Upright tubes, 29 mm in diameter and 115 high, are shaken in single file along a feed track. Two walls keep them in line; this is one wall, and 80 are needed a year. Datum: the underside and delivery end of the track's floor bar.

- The floor bar is 30 wide, 15 high and 565 long, and the walls are fixed to its flanks.
- Three hoops straddle the track, beginning 99, 329 and 559 from the delivery end. Their legs stand 17 from the centreline up to height 86.
- A thin gate crosses the path at the delivery end, from 2 before it to 1 behind it, and must not touch the wall.
- Light sensors look across the track at height 96, with 12 mm bodies.
- Side load is only that of light empty tubes, but vibration is constant.

Between bar flank and hoop leg there are 2 mm, so the wall is 2 mm stainless 304 sheet, laser cut and left flat. Welded to the bar's flanks, two such walls form a lane 30 mm wide, with half a millimetre on each side of a tube.

The height is 86 mm. That holds a tube to 71 mm above its foot, well past half its height, and ends 4 mm below the sensors' bodies, so their beams pass over the edge.

The wall starts 5 mm behind the delivery end and runs to the bar's far end, 560 mm in all. The gap lets the gate cross 4 mm in front of the wall and close against nothing. Three windows of 36 x 30 mm, with 3 mm corners, are cut near the entry end.

CAD program (FreeCAD, mm):

```python
"""Track side."""

import FreeCAD as App
import Part
from FreeCAD import Vector

TRACK_L = 565
TRACK_SIDE_T = 2
TRACK_SIDE_H = 86
TRACK_SIDE_BACK = 5  # the sides end behind the gate, so that it closes against nothing
TRACK_WINDOW = (36, 30)
HOOP_FIRST = 99
HOOP_PITCH = 230

side = Part.makeBox(TRACK_L - TRACK_SIDE_BACK, TRACK_SIDE_H, TRACK_SIDE_T, Vector(TRACK_SIDE_BACK, 0, 0))

windows = []
for i in (-1, 0, 1):
    x = HOOP_FIRST + HOOP_PITCH + 160 + i * (TRACK_WINDOW[0] + 8)
    y = TRACK_SIDE_H / 2 + 8
    corner = Vector(x - TRACK_WINDOW[0] / 2, y - TRACK_WINDOW[1] / 2, -1)
    window = Part.makeBox(TRACK_WINDOW[0], TRACK_WINDOW[1], TRACK_SIDE_T + 2, corner)
    upright = [e for e in window.Edges if e.BoundBox.ZLength > 1]
    windows.append(window.makeFillet(3, upright))

result = side.cut(windows)
Part.show(result)
```
